A radiator cap's stainless shell turns on a core that stands still. This part, on top, keeps the two together and centres the shell as it turns. Take the top face of the core's spring disc as zero; sizes in mm.

- The shell's floor lies from 0.15 to 1.06, with a 14.8 hole. Its flat top is 23.8 across, inside a sloping recess.
- A rivet clamps this part to the spring disc at zero. Its shoulder is 5.6 across and its head 7.5.
- The shell must turn all the way round without being clamped.
- When the cap is lifted off, this part carries the core, about 40 g, plus the pull of any seal that sticks.
- Splashed with glycol coolant.

A million are needed each year.

One pressing can be both journal and flange. I blank and dish it from 0.46 mm brass C260, which runs on stainless without galling and forms easily.

The floor has a 5.7 mm hole for the 5.6 mm shoulder and lies flat on the spring disc under the rivet's head. From there a cone opens from 12.8 to 14.3 mm and passes up through the shell's 14.8 mm hole. The flange's underside is 1.21 mm above zero, 0.15 mm over the shell's floor, so the rivet clamps the washer and not the shell. The bend under the flange takes up about 0.05 mm of that play at the hole's edge.

The flange is 22.5 mm across. It overlaps the floor by 3.85 mm all round and stays inside the 23.8 mm flat. Bends of 1 mm suit a shallow dish, and tumbling takes off the burrs.

The model, in FreeCAD:

```python
"""Top washer. Its dish reaches through the shell, and is the journal on which the shell turns."""

import math

import FreeCAD as App
import Part
from FreeCAD import Vector

SHELL_T = 0.91
END_PLAY = 0.15  # above and below the shell's floor, so that it turns freely
WASHER_T = 0.46
WASHER_D, DISH_FLOOR_D, DISH_TOP_D, DISH_R = 22.5, 12.8, 14.3, 1
SHOULDER_HOLE_D = 5.7
DISH_DEPTH = SHELL_T + 2 * END_PLAY

wall_angle = math.atan2(DISH_DEPTH, (DISH_TOP_D - DISH_FLOOR_D) / 2)
shift = WASHER_T * math.tan(wall_angle / 2)  # of the upper corners toward the axis, for an even thickness

points = [(SHOULDER_HOLE_D / 2, 0), (DISH_FLOOR_D / 2, 0), (DISH_TOP_D / 2, DISH_DEPTH), (WASHER_D / 2, DISH_DEPTH)]
top_points = [
    (WASHER_D / 2, DISH_DEPTH + WASHER_T),
    (DISH_TOP_D / 2 - shift, DISH_DEPTH + WASHER_T),
    (DISH_FLOOR_D / 2 - shift, WASHER_T),
    (SHOULDER_HOLE_D / 2, WASHER_T),
]
bends = {
    points[1]: DISH_R + WASHER_T,
    points[2]: DISH_R,
    top_points[1]: DISH_R + WASHER_T,
    top_points[2]: DISH_R,
}

outline = [*points, *top_points, points[0]]
corners = [Vector(x, 0, z) for x, z in outline]

edges = []
last = corners[0]
for i in range(1, len(corners)):
    corner = corners[i]
    if outline[i] in bends:
        r = bends[outline[i]]
        back = (corners[i - 1] - corner).normalize()
        ahead = (corners[i + 1] - corner).normalize()
        half_angle = back.getAngle(ahead) / 2
        start = corner + back * (r / math.tan(half_angle))
        middle = corner + (back + ahead).normalize() * (r / math.sin(half_angle) - r)
        end = corner + ahead * (r / math.tan(half_angle))
        edges.append(Part.LineSegment(last, start).toShape())
        edges.append(Part.Arc(start, middle, end).toShape())
        last = end
    else:
        edges.append(Part.LineSegment(last, corner).toShape())
        last = corner

half = Part.Face(Part.Wire(edges))

result = half.revolve(Vector(0, 0, 0), Vector(0, 0, 1), 360)
Part.show(result)
```
